Each steering knuckle of a farm robot is guided at the bottom by a short pin; the wheel's weight is carried elsewhere. From the knuckle's lower face, measured downward, the pin starts in a 25 mm H7 recess 2 mm deep, with an M10 thread behind it. A lip seal for a 25 mm shaft runs on it from 4 to 8 mm. The inner ring of a spherical bearing, 25 mm bore, sits from 9 to 29 mm. The weldments above and below may be 2 mm out in height either way, and the pin must not load the bearing axially. A cap closes the space at 34.5 mm. Driving and the wheel's offset from the pin together give 2.3 kN sideways at the bearing. Wet soil lies 50 mm below. The workshop needs 120 a year.

A plain cylinder answers the height tolerance best: with no shoulder at the bearing, the pin can slide in the inner ring by the 2 mm asked. It measures 24.98 mm over its whole length, so one diameter fits the recess, the seal and the bearing.

Mud will reach the seal sooner or later, and rust there would cut its lip. Hence stainless 303, which also turns freely from bar.

The pin goes in from below, through the bearing and then the seal, so its upper edge has to open the lip, which is about 1 mm narrower than the pin. With a 0.3 mm chamfer the pin's end would still be 24.4 mm wide, and could cut or fold the lip. That edge therefore has a smooth 1 mm radius, which starts at 23 mm and leaves 1 mm of full diameter in the recess. The seal is fitted with its lip upward, so that the pin meets it from behind.

The pin is 31 mm long, 2 mm of it in the recess. A 10.5 mm bore passes an M10 cap screw, whose head sinks into a 17 mm counterbore 11 mm deep and so stays clear of the cap.

At the knuckle's face the bending moment is 2.3 kN × 19 mm = 44 N m. The bored section has a modulus of 1480 mm³, which gives 30 MPa.

CAD program (CadQuery, mm):

```python
"""Lower pin."""

import cadquery as cq

pivot_bearing = (25, 42, 16)  # spherical plain bearing GE 25, ISO 12240-1
pivot_inner = 20
boss_lip = dict(upper=2, lower=7)  # the shoulder on the knuckle's side; the seats open outward
pivot_gap = 4  # between boss and knuckle; the lower pin slides 2 each way in its bearing, for the tolerance of the two weldments
pilot_bore, pilot_depth = dict(upper=30, lower=25), 2  # H7 counterbores that locate the pins in the knuckle
pin_play = 0.02
pin_bore = 10.5
pin_lead = 1  # smooth radius that opens the seal's lip; the lip faces up, so that the pin meets it from behind

pivot_middle = {end: pivot_gap + lip + pivot_bearing[2] / 2 for end, lip in boss_lip.items()}  # from the knuckle's face
pin_end = pivot_middle["lower"] + pivot_inner / 2
pin_screw_seat, pin_recess = pin_end - 11, 17

d = pilot_bore["lower"] - pin_play

pin = (
    cq.Workplane("XY", origin=(0, 0, -pilot_depth))
    .circle(d / 2)
    .extrude(pilot_depth + pin_end)
    .faces("<Z").edges().fillet(pin_lead)
    .faces(">Z").edges().chamfer(0.5)
    .faces(">Z").workplane()
    .cboreHole(pin_bore, pin_recess, pin_end - pin_screw_seat)
)

result = pin
```
